Each steered front wheel of our indoor robot turns on its own short axle; two a machine, 600 a year. Measure from the steering's centre line. An upright steel plate, from 17 to 25 mm out, carries the axle; inside 17 mm the space belongs to cables. The wheel's hub reaches from 105 to 155 mm and holds two sealed 6204 bearings (20 x 47 x 14), flush with its faces, with a spacer tube between the inner rings. The outer rings are pressed into the hub. Nothing limits you out to 170 mm.

At worst one wheel bears 900 N at 130 mm, plus 300 N sideways at the floor, 90 mm below the axle. The wheel must come off for service.

The axle is a cantilever, worst loaded where it leaves the plate at 25 mm. There the moment is 900 x 105 + 300 x 90 = 121,500 N mm. A 25 mm bar has a section modulus of 1,534 mm³, so it sees 79 MPa. S355 leaves room for shocks and welds well.

It is turned from bar, 142 mm long. The 25 mm part runs from the plate's inner face, where it ends flush to spare the cables, out to 105 mm. It passes through the plate and is welded in. Its shoulder at 105 mm is the stop for the inner bearing.

From there the seat is 19.98 mm. The inner rings stand still under the load, so they may slide on, and the wheel comes off by hand. A groove 19 mm in diameter and 1.3 mm wide, just outside the hub at 155 mm, takes a standard circlip. Another 2.7 mm of shaft backs the groove, and a chamfer leads the bearings on.

The part in FreeCAD (millimetres):

```python
"""Stub axle, drawn upright: z runs outward from the steering's centre line."""

import FreeCAD as App
import Part
from FreeCAD import Vector

SLIP = -0.02  # the ring that stands still under its load slides into place: housings H7, shafts g6
BEARINGS = {6001: (12, 28, 8), 6002: (15, 32, 9), 6003: (17, 35, 10), 6204: (20, 47, 14), 6205: (25, 52, 15)}  # ISO 15
CIRCLIPS = {15: (14.3, 1, 3.6, 2.2), 20: (19, 1.2, 4, 2.6)}  # DIN 471: groove, thickness, lug, width
FRONT_W = 50
FRONT_IN = 105
STUB_D = 25
CHEEK_IN = 17


def turn(profile):
    """Revolves corners (radius, z) about z."""
    points = [Vector(r, 0, z) for r, z in profile]
    face = Part.Face(Part.makePolygon(points + points[:1]))
    return face.revolve(Vector(0, 0, 0), Vector(0, 0, 1), 360)


def shaft_seat(bearing, fit=SLIP):
    """The radius of a bearing's seat on its shaft."""
    return (BEARINGS[bearing][0] + fit) / 2


def groove(d, r, z):
    """The corners of a circlip's groove that starts at z, in a shaft of the radius r."""
    floor, thickness = CIRCLIPS[d][:2]
    return [(r, z), (floor / 2, z), (floor / 2, z + thickness + 0.1), (r, z + thickness + 0.1)]


seat, clip = shaft_seat(6204), FRONT_IN + FRONT_W
axle = turn([
    (0, CHEEK_IN),
    (STUB_D / 2 - 1, CHEEK_IN),
    (STUB_D / 2, CHEEK_IN + 1),
    (STUB_D / 2, FRONT_IN),
    (seat, FRONT_IN),
    *groove(20, seat, clip),
    (seat, clip + 4 - 0.8),
    (seat - 0.8, clip + 4),
    (0, clip + 4),
])

result = axle
Part.show(result)
```
